A wrist brake stops its motor shaft through a slipping clutch, so that a sudden catch cannot damage the gear. Please design the plates that turn with the shaft and clamp the clutch's star from both sides.

The shaft is 18 mm in diameter with two flats 16.8 mm apart. The star carries a friction ring on each face, 19 mm inside and 25 mm outside, friction 0.35. A wave spring presses the stack with about 37 N. The clutch slips at 0.28 N m, shared by both faces. Each plate has 1.1 mm of length on the shaft; a fixed boss begins 13.6 mm from the axis and must not be touched.

The plates must slide along the shaft, yet not turn on it, and give an even friction face. They run dry. There are two in each joint: 30,000 a year.

Each face passes about 0.14 N m, so the plate needs no key or spline: the shaft's two flats can drive it directly. The bore is 18.1 mm with flats 16.9 mm apart. That is 0.05 mm of play per side, enough for the spring to push the plate along and little enough to limit rattle.

The outside is 25 mm, the same as the friction ring, so the whole ring is backed and no step wears into it. It also stays 1.1 mm clear of the boss. Pressure on the ring is 37 N over 207 mm², or about 0.18 MPa, so a plain 1 mm plate is stiff enough and fits the length.

At 30,000 a year it is blanked from C45 strip. A compound die cuts bore and outside in one stroke, which keeps them concentric and the plate flat. Hardening protects the friction face and the short edges that bear on the flats. Blanking leaves a burr that would score the friction ring, so the plates are tumbled before hardening. Quenching warps so thin a plate, so they are then tempered clamped flat.

The part in build123d (millimetres):

```python
"""Small brake washer."""

from build123d import *

class Sizes:
    """The named sizes of one piece or group."""

    def __init__(self, **sizes):
        vars(self).update(sizes)


WRIST_FUSE = 8
LEAD = 0.5  # lead-in chamfer
SMALL_COUPLING = Sizes(name="Small", r=38, band=8.5, spigot=32.5, collar=35, flat=34.7, hollow=25.5, count=8, m=3, screw=8, head=2, play=0.06)
SLIDE_RING = 0.8
RUNNING_GAP = 0.2
LIP = 1.5  # shoulder behind a ball bearing
CARRIER = Sizes(plate=3, pilot=2, post=7, sink=5, thread=8, screw=10)
STAR = Sizes(t=2, arms=4, rim=5, arm=5, nose=2, bevel=1.8, taper=22, root=4, facing=0.5, washer=1, flat=0.6, spring_wave=0.5, shim=0.5, friction=0.35)
BRAKE_BUSH = Sizes(d=10, length=8, boss=14, web=13, seat=9.99, fit="H6")  # the seat grips the n6 jig bush in a hot carrier too
BOARD = Sizes(above=13.5, t=1.6, hole=3.2, pad=0.5, pad_free=0.7, standoff=8)
ENCODER = Sizes(t=3, seat=1.25, over=1.5, beside=1, slide=1, disc=0.8, disc_hub=3.5, disc_screw=2, lip=0.6, under=3.3, lines_mm=8.35, flat=0.15, m=2, screw=3)
STEADY = Sizes(t=2, arm=6, pad=7, wall=2, high=6.5, mouth=1.5, rib=2.5, peg=4)
PRELOAD_SPRING = 1.2


def joint_size(**given):
    """One size of joint module: the given sizes, and the levels along its axis that follow from them"""
    j = Sizes(**given)
    c = j.coupling
    j.r = c.r
    j.seat = -j.rim - RUNNING_GAP - SLIDE_RING  # where the output flange meets the next collar
    j.reach = c.band - j.seat  # from the origin to the next link's shoulder
    j.seal_z = j.seat + j.lip + LEAD
    j.land_top = j.seal_z + j.seal + LEAD
    j.ring_z = j.land_top + LEAD + c.m  # the main bearing's outer ring, behind the heads of its screws
    j.spline_top = j.ring_z - LEAD
    j.spline_z = j.spline_top - j.spline
    j.web_z = j.spline_z - j.web
    j.brim_z = j.ring_z + j.ring
    j.shelf_z = j.brim_z + j.brim
    j.shelf_top = j.shelf_z + j.shelf
    j.front_z = j.shelf_z + LIP
    j.coil_top = j.deck - CARRIER.pilot - LEAD
    j.stack_z = j.coil_top - j.coil - j.stack
    j.rotor_z = j.stack_z - 2
    j.rotor_top = j.stack_z + j.stack + 2
    j.rear_z = j.deck
    j.rear_top = j.rear_z + j.bearing_w + PRELOAD_SPRING
    j.washer_z = j.star_z - STAR.facing - STAR.washer
    j.spring_z = j.star_z + STAR.t + STAR.facing + STAR.washer
    j.shim_z = j.spring_z + j.clutch.t + STAR.spring_wave
    j.clip_z = j.shim_z + STAR.shim
    j.bush_z = j.star_z - LEAD - BRAKE_BUSH.length
    j.board_z = j.star_z + BOARD.above
    j.board_top = j.board_z + BOARD.t
    j.disc_z = j.board_z - ENCODER.under
    j.shaft_top = j.disc_z - ENCODER.lip
    j.magnet_z = j.board_top + ENCODER.over
    j.shaft_z = j.spline_z - j.inner_seal.w
    j.recess_z = j.shaft_z - LEAD
    j.flange_z = LEAD - j.reach
    j.axle_z = j.flange_z + LIP
    j.steady_z = j.board_top + BOARD.standoff
    j.axle_top = j.steady_z + j.steady.bearing_w
    j.boss_z = j.steady_z + STEADY.t + j.standoff
    j.end_r = j.shaft_r - 1  # both ends of the motor shaft
    j.nut_z = j.spline_z + LEAD
    j.nut_top = j.nut_z + j.nut.high
    j.relief_r, j.relief_top = j.end_r - 0.7 * j.nut.pitch, j.nut_top + 2 * j.nut.pitch
    j.cam_top = j.spline_top + j.ball
    j.coil_r = (j.stator_r - j.stator_rim + j.gap_r + 1.3) / 2
    return j


SMALL = joint_size(
    name="Small", coupling=SMALL_COUPLING, rim=44.5, blend=5, mouth=29.7, slant=17, hem=(27.9, 20), crown=57.5, round=6, cap_ribs=(180,),
    lip=2, seal=4, web=5, shelf=6, deck=9, star_z=19, inner_seal=Sizes(bore=8.5, r=11.5, w=3), hub_r=13,
    gear=14, gear_r=35, ring=12, brim=2.5, race_r=26.8, roller=3, rollers=30, spline=6, spline_r=25, mesh_r=17.8, ball=3.5,
    gear_circle=32, output_circle=22, gear_screws=8, output_screws=8, gear_screw=20, output_screw=16,
    stator_r=25, stack=14, coil=4, gap_r=17.5, stator_rim=1.6, rotor_r=12, sleeve=3,
    shaft_r=10, shaft_bore=7.5, bearing_r=13.5, bearing_w=4, abut=1, axle_r=7, axle_bore=5.75, steady=Sizes(shaft_r=8.5, bearing_r=11.5, bearing_w=4, abut=0.8), horn=18.5,
    clip=1.2, clip_groove=8.5, clip_wide=2.4, shim_r=12.5, facing_r=12.5, pin_circle=20.5, pin_angle=150, disc_r=17, lines=640, magnet_r=13.5, ring_screw=185,
    clutch=Sizes(t=0.25, wide=3.3, waves=3, squeeze=0.8, newtons=37), preload=Sizes(t=0.45, wide=1.8, waves=3, squeeze=0.9, newtons=75), nut=Sizes(r=11, high=3, pitch=0.75),
    rib_circle=30.5, ribs=(90, 135, 225, 270), carrier_r=33.8, post_circle=29, posts=(60, 180, 300), standoff=BOARD.standoff, pillar="Short standoff",
    sink_circle=23.5, sink_from=208, sink_arc=64, way=(18.5, 11), board_r=33, notch=(25, 9),
    plugs={"J1": (19.5, 10.5, 90), "J2": (0, 26, 0), "J3": (19.5, -9, 90)}, rated=14, peak=28,
    plug="PUD8", pairs=3, power_wire="AWG24 PTFE flex", bus_wire="AWG26 flex", bundle=3.6, bus_amps=WRIST_FUSE, motor_plug="XH3", motor_wire=22, motor_amps=2.8, motor_lead=58,
    horn_lead=13, peg_lead=22, lead_pitch=2, lead_way=((25, -4.5, 16), (28, -6, 31), (28, -7, 42), (24, -9, 49)))
CUT = Mode.SUBTRACT
j = SMALL

with BuildPart() as washer:
    with BuildSketch(mode=Mode.PRIVATE) as bore:
        Circle(j.end_r + 0.05)
        Rectangle(2 * (j.end_r - STAR.flat + 0.05), 2 * j.facing_r, mode=Mode.INTERSECT)
    with BuildSketch():
        Circle(j.facing_r)
        add(bore.sketch, mode=CUT)
    extrude(amount=STAR.washer)

result = washer.part
```
